Under a drone's fuselage runs an air scoop that passes below both the fuel bay and the engine bay. This part closes the scoop in the plane of the firewall, so that an engine fire cannot travel forward through it.

Requirements, with heights from the fuselage's keel at that plane:
- Fill the space between the fuselage's curved underside and the scoop. The scoop is about 236 mm wide inside, and its floor lies 56 mm below the keel.
- Let a 3 mm antenna lead through, 27 mm below the keel on the centreline. Its fireproof grommet needs a 10.2 mm hole and takes panels up to 1.4 mm.
- Resist flame; carry nothing but air pressure.
- Allow for the tolerance of plastic neighbours, with fireproof sealant.
- 24 a year.

Flame decides the material. Aluminium would melt in a fuel fire, so the wall is 304 stainless steel. It carries only air pressure, and 0.5 mm is enough for a crescent 55 mm deep at its middle.

It is a flat blank, cut by laser straight from the two curves that bound it. No tool is needed, and a changed scoop only means a changed cutting file. There are no flanges, because the sealant holds the edge all round.

Formed or printed plastic of this size is easily 0.5 mm out, so the wall fits neither neighbour closely. Its outer edge stays 0.5 mm off the scoop: a close fit of 0.05 mm would place the wall, but a scoop that came out 0.5 mm small would not take it. Its upper edge stays 1 mm off the fuselage, for the errors of scoop and fuselage together, so that the scoop can be pushed home with the wall already in it. The keel slopes, so this gap is measured at the wall's front face, where the fuselage is lowest; 0.25 mm at the rear face would leave only 0.08 mm there. Sealant fills both gaps. The outer edge doesn't place the wall, so it is centred on a line marked inside the scoop and held with tape until the sealant has set. One 10.2 mm hole on the centreline takes the lead's grommet.

The model, in FreeCAD:

```python
"""Scoop wall."""

import math
import FreeCAD as App
import Part
from FreeCAD import Vector

SCOOP_GAP, KEEL_GAP = 0.5, 1  # round the wall, for the tolerance of scoop and fuselage; fireproof sealant fills them
FUSELAGE = tuple((*row, 0.035) for row in (
    (-640, 80, 460, 620, 540, 2, 2, 0),
    (-585, 122, 398, 630, 540, 2.2, 2, 0),
    (-500, 157, 325, 630, 535, 2.6, 2.2, 0),
    (-345, 173, 240, 619, 522, 2.8, 2.4, 0),
    (-150, 176, 200, 607, 508, 2.8, 2.7, 0.03),
    (50, 176, 196, 601, 486, 2.6, 2.9, 0.1),
    (150, 174, 205, 599, 444, 2.5, 2.9, 0.15),
    (250, 170, 220, 596, 404, 2.5, 2.9, 0.17),
    (400, 166, 237, 597, 380, 2.4, 2.8, 0.17),
    (640, 160, 236, 615, 372, 2.3, 2.7, 0.17),
    (800, 154, 230, 599, 366, 2.3, 2.6, 0.16),
    (955, 140, 229, 551, 358, 2.3, 2.5, 0.14),
    (1100, 108, 244, 476, 348, 2.2, 2.3, 0.1),
    (1190, 70, 272, 415, 341, 2.1, 2.1, 0.04),
    (1245, 33, 303, 369, 336, 2, 2, 0)))
BELLY_SCOOP = ((-530, 30, 334, 404, 374, 2, 2, 0), (-490, 72, 270, 410, 350, 2, 2.2, 0.05), (-400, 110, 202, 380, 305, 2, 2.6, 0.12), (-280, 126, 167, 345, 275, 2, 2.9, 0.15), (-180, 124, 164, 325, 260, 2, 2.9, 0.15), (-100, 112, 174, 310, 250, 2, 2.8, 0.12))
SKIN = 1.4
SCOOP_GROMMET_Z = 213
FIREWALL_X, FIREWALL_T = -345, 0.5  # its front face
ANTENNA_GROMMET_HOLE = 10.2


def holes(points, d):
    """Round holes, as faces to cut away."""
    return [Part.Face(Part.Wire(Part.makeCircle(d / 2, Vector(x, y, 0)))) for x, y in points]


ROW = ("x", "w", "z0", "z1", "mid", "above", "below", "crease", "keel")


def curvatures(rows):
    """Second derivatives of a natural spline through each column of the rows."""
    steps, out = [b[0] - a[0] for a, b in zip(rows, rows[1:])], []
    for column in zip(*rows):
        bend, carry = [0] * len(rows), [0] * len(rows)
        for i in range(1, len(rows) - 1):
            pivot = 2 * (steps[i - 1] + steps[i]) - steps[i - 1] * carry[i - 1]
            carry[i] = steps[i] / pivot
            bend[i] = (6 * ((column[i + 1] - column[i]) / steps[i] - (column[i] - column[i - 1]) / steps[i - 1]) - steps[i - 1] * bend[i - 1]) / pivot
        for i in range(len(rows) - 2, 0, -1):
            bend[i] -= carry[i] * bend[i + 1]
        out.append(bend)
    return out


def faired(rows, x):
    """Every column of the rows at x, and its slope there."""
    i = max([0] + [k for k, row in enumerate(rows[:-1]) if row[0] <= x])
    h = rows[i + 1][0] - rows[i][0]
    t = (x - rows[i][0]) / h
    columns = list(zip(rows[i], rows[i + 1], curvatures(rows)))
    return ([a + (b - a) * t + h * h / 6 * (m[i] * ((1 - t) ** 3 - 1 + t) + m[i + 1] * (t ** 3 - t)) for a, b, m in columns],
            [(b - a) / h + h / 6 * (m[i] * (1 - 3 * (1 - t) ** 2) + m[i + 1] * (3 * t * t - 1)) for a, b, m in columns])


def row_at(rows, x, depth=0):
    """The section at x, depth under the outside."""
    values, slopes = faired(rows, x)
    row = dict(zip(ROW, values + [0]))  # the keel is 0 where the rows have none
    dw, d0, d1 = (depth * math.hypot(1, s) for s in slopes[1:4])
    return dict(row, x=x, w=row["w"] - dw, z0=row["z0"] + d0, z1=row["z1"] - d1, crease=max(row["crease"], 0))


def on_row(row, angle):
    """A point on the left half of a section: -90 at the keel, 0 at the chine, 90 at the crown."""
    w, mid = row["w"], row["mid"]
    high, n = (row["z1"] - mid, row["above"]) if angle >= 0 else (row["z0"] - mid, row["below"])
    c, s = round(math.cos(math.radians(angle)), 12), abs(math.sin(math.radians(angle)))
    c, s = (v * (c ** n + s ** n) ** (-1 / n) for v in (c, s))
    return Vector(w * c * (1 - row["crease"] * s), mid + high * s - math.copysign(row["keel"] * w * c * s, high), 0)


def spline(points, start, end):
    """A cubic spline through points one parameter unit apart, with the given derivatives at its ends."""
    n = len(points) - 1
    poles, carry = [points[0] + start / 3], [0]
    for i in range(1, n):
        before, after = 3 if i == 1 else 2, 3 if i == n - 1 else 2
        pivot = 12 - before - after - before * carry[i - 1]
        carry.append(after / pivot)
        poles.append((points[i] * 12 - poles[i - 1] * before) / pivot)
    poles.append(points[-1] - end / 3)
    for i in range(n - 1, 0, -1):
        poles[i] = poles[i] - poles[i + 1] * carry[i]
    curve = Part.BSplineCurve()
    curve.buildFromPolesMultsKnots([points[0]] + poles + [points[-1]], [4] + [1] * (n - 1) + [4],
                                   [float(i) for i in range(n + 1)], False, 3)
    return curve.toShape()


def half_section(row):
    """Two curves, from the crown over the chine to the keel."""
    edges = []
    for start in (90, 0):
        points = [on_row(row, start - 9 * k) for k in range(11)]
        ways = [(on_row(row, start - 0.01) - points[0]) * 900, (points[-1] - on_row(row, start - 89.99)) * 900]
        edges.append(spline(points, *ways))
    return edges


def frame_face(x, thickness, depth, rows=FUSELAGE):
    """A body's section, at least depth under the outside on both faces of a frame; X is the aircraft's y, Y its z."""
    a, b = (row_at(rows, x + end * thickness / 2, depth) for end in (1, -1))
    left = half_section(dict(row_at(rows, x), w=min(a["w"], b["w"]), z0=max(a["z0"], b["z0"]), z1=min(a["z1"], b["z1"])))
    return Part.Face(Part.Wire(left + [e.mirror(Vector(0, 0, 0), Vector(1, 0, 0)) for e in left[::-1]]))


def make_scoop_wall():
    """Carries the firewall on down across the belly scoop. Y is up, and the fuselage's keel lies at Y = 240."""
    x = FIREWALL_X - FIREWALL_T / 2
    face = frame_face(x, FIREWALL_T, SKIN + SCOOP_GAP, BELLY_SCOOP)
    face = face.cut(frame_face(FIREWALL_X, 0, -KEEL_GAP))  # at the front face, where the fuselage is lowest
    for hole in holes([(0, SCOOP_GROMMET_Z)], ANTENNA_GROMMET_HOLE):
        face = face.cut(hole)
    face = face.Faces[0]
    return face.extrude(Vector(0, 0, FIREWALL_T / 2)).fuse(face.extrude(Vector(0, 0, -FIREWALL_T / 2)))


result = make_scoop_wall()
Part.show(result)
```
